Carrier for the control electronics of a driverless vehicle, 120 a year. Coordinates are from the vehicle's middle, x across and y toward the rear.

It rests on four pillars with M6 threads, at (±72, 210) and (±72, 350). On top go:
- a computer, 166 × 106 mm, 0.95 kg, 20 W, centred at (−142, 265), with M4 screws at ±77, ±35 from there;
- a radio, 76 × 120 mm over its ears, 0.32 kg, centred at (10, 265), with M4 screws at 0, ±54;
- a circuit board, 130 × 96 mm, on M3 pillars, centred at (152, 265), at ±60, ±43.

The computer's case lies flat on the tray and covers part of one pillar. Two M5 screws below, at (0, 340) and (0, 358), must stay within reach of a straight driver from above. The battery ends at y = 187, rear fittings begin at y = 395, and lifting columns limit x to ±250. Nobody can hold nuts underneath.

Less than 2 kg rests on it, so the threads decide the thickness. With no access from below, every unit screws straight into the tray, and 6 mm gives M4 one and a half diameters of thread. Folded thin sheet would need press-in nuts. Aluminium 6061-T6 takes threads well and spreads the computer's 20 W.

It is a flat laser-cut plate, 460 × 160 mm, from y = 200 to 360. That holds all three units side by side and leaves 13 mm to the battery and 20 mm to the columns' limit.

The four pillar screws are countersunk flush, because the computer's case would otherwise sit on one of their heads. A notch in the rear edge, 28 mm wide and 30 mm deep, opens the way to the two screws below. It starts at y = 330, behind the radio.

CAD program (FreeCAD, mm):

```python
"""Control tray."""

import FreeCAD as App
import Part
from FreeCAD import Vector

TRAY_T = 6
CONTROL_TRAY, CONTROL_NOTCH, CONTROL_LEGS = (460, 200, 360), (28, 30), [(s * 72, y) for s in (1, -1) for y in (210, 350)]
COMPUTER_AT, COMPUTER_SCREWS = (-142, 265), [(a * 77, b * 35) for a in (1, -1) for b in (1, -1)]
RADIO_AT, RADIO_SCREWS = (10, 265), [(0, -54), (0, 54)]
IO_AT = (152, 265)
IO_BOARD = (130, 96, 1.6)
IO_SCREWS = [(a * (IO_BOARD[0] / 2 - 5), b * (IO_BOARD[1] / 2 - 5)) for a in (1, -1) for b in (1, -1)]
CLEAR = {3: 3.4, 4: 4.5, 5: 5.5, 6: 6.6, 8: 9, 10: 11}
SINK = 2.24  # ISO 10642 head, times the thread


def about(centres, spots):
    return [(cx + x, cy + y) for cx, cy in centres for x, y in spots]


def holes(part, spots, d, depth, face):
    """Plain holes, from a face into the part being built."""
    return part.cut([Part.makeCylinder(d / 2, depth, Vector(x, y, face - depth)) for x, y in spots])


def countersinks(part, spots, thread, depth, face):
    part = holes(part, spots, CLEAR[thread], depth, face)
    h = (SINK - 1) * thread / 2
    return part.cut([Part.makeCone(thread / 2, SINK * thread / 2, h, Vector(x, y, face - h)) for x, y in spots])


def slab(w, h, z0, z1, r, spot):
    x, y = spot
    box = Part.makeBox(w, h, z1 - z0, Vector(x - w / 2, y - h / 2, z0))
    uprights = [e for e in box.Edges if abs(e.Vertexes[0].Z - e.Vertexes[1].Z) > 1e-6]
    return box.makeFillet(r, uprights)


CONTROL_TAPS = {4: about([COMPUTER_AT], COMPUTER_SCREWS) + about([RADIO_AT], RADIO_SCREWS), 3: about([IO_AT], IO_SCREWS)}


def tray(size, notch, legs, taps):
    """The notch in its outer edge lets a driver down to the screws below."""
    part = slab(size[0], size[2] - size[1], -TRAY_T, 0, 8, (0, (size[1] + size[2]) / 2))
    part = part.cut(slab(notch[0], 2 * notch[1], -TRAY_T, 0, 8, (0, max(size[1:], key=abs))))
    part = countersinks(part, legs, 6, TRAY_T, 0)
    for thread, spots in taps.items():
        part = holes(part, spots, thread, TRAY_T, 0)
    return part


result = tray(CONTROL_TRAY, CONTROL_NOTCH, CONTROL_LEGS, CONTROL_TAPS)
Part.show(result)
```
